The horn takes the torque from a servo's output shaft to one leg of the moving bracket. z = 0 is the case's front face, z pointing outward.

- Shaft: standard 25-tooth spline, 5.9 mm, z = 0 to 3.9, with an M3 thread. Its moulded teeth scatter a little.
- Round the shaft: an open ball bearing flush with z = 0, inside a collar of the case with a 9.6 mm bore, 1 mm high. Keep dirt off the bearing.
- Fixed bracket: up to z = 2, from 10 mm off the axis outward.
- Moving leg: inner face at z = 5.5, 2 mm thick, four M2.5 x 5 screws on a 14 mm circle. It slides on sideways after the horn's M3 screw is in; that screw's head is 6 mm across and 0.8 high.

Stall torque is 5 N m. 30,000 a year.

Turned from 6061-T6 bar, the horn is a disc 20 mm across and 2.5 mm thick with a 9 mm hub. The disc's underside lies at z = 3, 1 mm above the fixed bracket. The hub reaches down into the case's collar with 0.3 mm all round, and so shields the bearing without touching it.

The spline socket is broached from the hub's end. A 6.1 mm groove at its floor lets the broach run out, and a countersunk mouth leads the shaft in. The socket is 0.06 mm larger over the tips, for the scatter. About 2.6 mm of spline engages. At stall 1,790 N bears on 16 mm² of flank, or 110 MPa, well under yield.

The M3 head sits in a recess 0.9 mm deep, 0.1 mm below the face, so the leg slides over it. Under the recess 0.7 mm of metal is clamped against the shaft's end. Four M2.5 holes are tapped through the disc.

The model, in build123d:

```python
"""Drive horn. z = 0 is the face that takes the moving leg (z = 5.5 in the brief), and z points toward the case."""

import math
from collections import namedtuple
from build123d import *

CASE_H = 40
LEAD_IN = 0.3
Gear = namedtuple("Gear", "module teeth shift tip backlash angle", defaults=[20])  # tip: the blank's diameter; backlash: taken off each tooth
SPLINE = Gear(0.22, 25, -0.1, 5.9, 0.02, 30)


def root_d(gear):
    return gear.module * (gear.teeth - 2.5 + 2 * gear.shift)


EDGE_BREAK = 0.15
SPLINE_TOP = 43.9
HORN_D, HORN_T, HORN_HUB_D = 20, 2.5, 9
HORN_SPAN = 51  # between the inner faces of the moving bracket's two legs
HORN_OUT = (HORN_SPAN - CASE_H) / 2
HORN_PCD = 14
HORN_THREAD = 2.5
DRIVE_HORN_H, SPLINE_PILOT_D, CENTRE_CLEAR_D = 5.2, 5.4, 3.2
SPLINE_TIP_PLAY, SPLINE_MOUTH_D, CENTRE_RECESS = 0.06, 6.5, 0.9
DRIVE_HORN_FLOOR = CASE_H + HORN_OUT - SPLINE_TOP
CHIP_GROOVE_D, CHIP_GROOVE_W = 6.1, 0.5  # the broach runs out in it
HEAD_RECESS_D = 6.5
HORN_ANGLES = (0, 90, 180, 270)
UP = (Align.CENTER, Align.CENTER, Align.MIN)


def polar(radius, angle):
    return radius * math.cos(angle), radius * math.sin(angle)


def level(z):
    return Plane.XY.offset(z)


def teeth_sketch(gear, root=None):
    """Involute teeth, the first one on +x; root may cut them short."""
    pitch_r, pressure = gear.module * gear.teeth / 2, math.radians(gear.angle)
    base_r, tip_r, root_r = pitch_r * math.cos(pressure), gear.tip / 2, (root or root_d(gear)) / 2
    thickness = gear.module * (math.pi / 2 + 2 * gear.shift * math.tan(pressure)) - gear.backlash

    def half(radius):
        slope = math.acos(min(base_r / radius, 1))
        return thickness / (2 * pitch_r) + math.tan(pressure) - pressure - math.tan(slope) + slope

    gap_r = root_r if root else root_r + gear.module / 4  # where the rounded root begins
    foot_r, step = max(base_r, gap_r), 2 * math.pi / gear.teeth
    radii = [foot_r + (tip_r - foot_r) * (k / 4) ** 1.5 for k in range(5)]
    with BuildLine() as tooth:
        for side in (-1, 1):
            Spline([polar(r, side * half(r)) for r in radii])
            if foot_r > gap_r:
                Line(polar(gap_r, side * half(gap_r)), polar(foot_r, side * half(foot_r)))
        ThreePointArc([polar(tip_r, side * half(tip_r)) for side in (-1, 0, 1)])
        ThreePointArc(polar(gap_r, half(gap_r)), polar(root_r, step / 2), polar(gap_r, step - half(gap_r)))
    with BuildSketch() as teeth:
        add(Face(Wire([turn * edge for turn in PolarLocations(0, gear.teeth).locations for edge in tooth.edges()])))
    return teeth.sketch


def spline_hole():
    """The drive horn's 25T socket, with room for the scatter of a sintered spline."""
    return teeth_sketch(SPLINE._replace(tip=SPLINE.tip + SPLINE_TIP_PLAY, backlash=0), SPLINE_PILOT_D)


def horn_blank(height):
    """Disc and hub with the four tapped holes; the face that takes the bracket is z = 0."""
    with BuildPart() as horn:
        Cylinder(HORN_D / 2, HORN_T, align=UP)
        chamfer(horn.edges().filter_by(GeomType.CIRCLE), EDGE_BREAK)
        Cylinder(HORN_HUB_D / 2, height, align=UP)
        chamfer(horn.edges().group_by(Axis.Z)[-1], LEAD_IN)
        with PolarLocations(HORN_PCD / 2, len(HORN_ANGLES)):
            Hole(HORN_THREAD / 2)
    return horn.part


with BuildPart() as horn:
    add(horn_blank(DRIVE_HORN_H))
    extrude(level(DRIVE_HORN_FLOOR) * spline_hole(), DRIVE_HORN_H, mode=Mode.SUBTRACT)
    with Locations((0, 0, DRIVE_HORN_FLOOR)):
        Cylinder(CHIP_GROOVE_D / 2, CHIP_GROOVE_W, align=UP, mode=Mode.SUBTRACT)
    with Locations((0, 0, DRIVE_HORN_H)):
        CounterSinkHole(CENTRE_CLEAR_D / 2, SPLINE_MOUTH_D / 2, counter_sink_angle=90)
    Cylinder(HEAD_RECESS_D / 2, CENTRE_RECESS, align=UP, mode=Mode.SUBTRACT)

result = horn.part
```
